A grille covers each row of three 120 mm fans in a workstation case and shows through a window in the outer panel. We need 4,000 a year. Sizes in mm, from the window's middle.

- The window is 118 x 362; no plain margin should show in it.
- Underneath lies a flat fan bracket, 152 x 398. M3 screws go through grille and bracket into the frame at 138 x 340.
- The panel's back lies 1.2 above the bracket and rests on the grille, so screw heads must be flush.
- One M4 stud of the panel passes through, 150 toward one end and 69 to the left or right, depending on where the grille is used.
- At least 55% open to air, and closed to fingers.
- Hands touch the outer face; indoor use.

Air wants thin webs, while the punch wants webs wider than the sheet is thick. The panel fixes 1.2 mm, so I take galvanised steel DX51D with hexagons 6 across at 7.5 pitch. The webs are 1.5, and (6 / 7.5)² = 64% is open.

The 921 cells cover about 124 x 366, just past the window on every side. Outside them stays a plain rim of 14 or more, which holds the screws and keeps the sheet flat. The outline follows the bracket, 152 x 398.

Four countersinks, 6 wide, take thin M3 heads flush. Four 4.5 holes, at 138 x 300, let the stud through on either side and either way round, so one piece serves every place.

A cluster punch cuts the cells from the outside, which leaves the rolled edge toward the hand; the edges there are broken by 0.2. Brushing and powder coat finish it.

The part in FreeCAD (millimetres):

```python
"""Vent mesh. The punches enter from the outside, and roll over the edge of each cell there."""

import math

import FreeCAD as App
import Part
from FreeCAD import Vector

SHEET = 1.2  # steel
RIVET_HOLE, SINK_D, SINK_ANGLE = 3.4, 6, 120  # takes a DIN 7337 rivet of 3.2, or an M3 screw
M4_CLEAR = 4.5
MESH_COMB = (6, 7.5, ((9, 49), (10, 48)))  # a staggered field: holes across, their pitch, and two grids, one in the gaps of the other
MESH_W, MESH_L, STUD_GRID, MESH_SCREW_GRID = 152, 398, (138, 300), (138, 340)  # under the panels
SHEET_BREAK = 0.2  # the punch's roll-over on the outer face; the back's edges are drawn square


def over_corners(flats):
    return flats / math.cos(math.pi / 6)


def grid(dx, dy, nx, ny):
    return [
        Vector((i - (nx - 1) / 2) * dx, (j - (ny - 1) / 2) * dy, 0)
        for i in range(nx)
        for j in range(ny)
    ]


def staggered(pitch, grids):
    return [place for counts in grids for place in grid(pitch * 3 ** 0.5, pitch, *counts)]


def hexagon(flats, z):
    r = over_corners(flats) / 2
    corners = [
        Vector(r * math.cos(i * math.pi / 3), r * math.sin(i * math.pi / 3), z)
        for i in range(6)
    ]
    return Part.makePolygon(corners + corners[:1])


ease = SHEET_BREAK

across, pitch, grids = MESH_COMB
sink_depth = SINK_D / 2 / math.tan(math.radians(SINK_ANGLE / 2))
holes = []
for place in grid(*STUD_GRID, 2, 2):
    holes.append(Part.makeCylinder(M4_CLEAR / 2, SHEET + 2, place - Vector(0, 0, 1)))
for place in grid(*MESH_SCREW_GRID, 2, 2):
    drill = Part.makeCylinder(RIVET_HOLE / 2, SHEET + 2, place - Vector(0, 0, 1))
    sink = Part.makeCone(0, SINK_D / 2, sink_depth, place + Vector(0, 0, SHEET - sink_depth))
    holes += [drill, sink]
blank = Part.makeBox(MESH_W, MESH_L, SHEET, Vector(-MESH_W / 2, -MESH_L / 2, 0)).cut(holes)

back = hexagon(across, 0)
throat = hexagon(across, SHEET - ease)
mouth = hexagon(across + 2 * ease, SHEET)
flare = Part.makeLoft([throat, mouth], False, True)
walls = back.extrude(Vector(0, 0, SHEET - ease)).Faces + flare.Faces
cell = Part.Compound([back, mouth] + walls)

bottom, *rim, top = sorted(blank.Faces, key=lambda face: face.CenterOfMass.z)
faces = list(rim)
back_ends, mouth_ends = [], []
for place in staggered(pitch, grids):
    punched = cell.translated(place)
    back_end, mouth_end = punched.Wires[:2]
    mouth_end.reverse()  # a hole runs clockwise, seen from outside the sheet
    back_ends.append(back_end)
    mouth_ends.append(mouth_end)
    faces += punched.Faces

bottom.cutHoles(back_ends)
top.cutHoles(mouth_ends)

shell = Part.Compound([bottom, top] + faces)
shell.sewShape()

result = Part.Solid(shell.Shells[0])
Part.show(result)
```
